- The gripping skin of a robot fingertip. All force on it must pass through a sensor inside.
- Datum: the lower face of the core that carries it; lengths in mm toward the tip.
- Core: aluminium, 12 diameter up to 7.7, then a cone to 7 diameter at 11.2. The cap stays on it for good.
- Below sits the sensor's seat, 16 × 15 with 5 corner radii, centred on the core. Its top face is 0.3 below the datum. The cap must not touch it, but should continue its outline.
- Presses with up to 43 N for about 2 s, mostly on the front face some 8 above the datum.
- Handles tools and lab ware, dry.
- 100 a year, the same for every digit.

Grip and a soft landing call for rubber. One shape serves every digit, so 100 a year can share a single mould with a cavity and a core. NBR is tough enough for tools and lab ware.

The foot repeats the seat's outline, 16 × 15 mm with 5 mm corners, and ends level with the metal core. The 0.3 mm gap to the seat stays open, so no force goes round the sensor.

Over the pad the rubber is 1.5 mm thick, and 2 mm at the sides. That is thin enough for the core to back it, so a held object does not wander. At the end 7 mm of rubber stand beyond the core, where the tip is rounded and meets things first.

The outside only narrows toward the tip, and so does the cavity for the core, so the cap leaves the mould straight. It is then bonded on.

The part in CadQuery (millimetres):

```python
"""Fingertip cap. Z points toward the tip, and the core's lower face, the datum, is at Z = 9.3. The core's axis is at Y = -2.5, and the front faces -Y."""

import cadquery as cq

TIP_R = 5
TIP_Y = -2.5
CORE_D = 12
CORE_FOOT = 9.3
CORE_KNEE = 17
CORE_TOP = 20.5
CORE_TIP = 7
CAP_ROWS = ((9.3, 8, -10, 5), (12, 8, -10, 5), (14.7, 8, -10, 5), (17.4, 8, -9.9, 5), (20, 7.9, -9.4, 5), (22.5, 7.4, -8.3, 5), (24.6, 6.3, -6.6, 5),
            (26.2, 4.7, -4.2, 4.7), (27.2, 2.8, -1.4, 4), (27.5, 1.2, 0.7, 2.9))  # Z, half width, front, back


def outline(z, half, front, back):
    radius = min(TIP_R, 0.45 * min(2 * half, back - front))
    face = cq.Face.makePlane(back - front, 2 * half)
    face = face.fillet2D(radius, face.Vertices())
    return face.moved(cq.Location(cq.Vector(0, (front + back) / 2, z))).outerWire()


def make_fingertip_cap():
    cap = cq.Workplane(obj=cq.Solid.makeLoft([outline(*row) for row in CAP_ROWS]))
    core = (
        cq.Workplane("XZ", origin=(0, TIP_Y, 0))
        .polyline([(0, CORE_FOOT), (CORE_D / 2, CORE_FOOT), (CORE_D / 2, CORE_KNEE), (CORE_TIP / 2, CORE_TOP), (0, CORE_TOP)])
        .close()
        .revolve(360, (0, 0, 0), (0, 1, 0))
    )
    return cap.cut(core)


result = make_fingertip_cap()
```
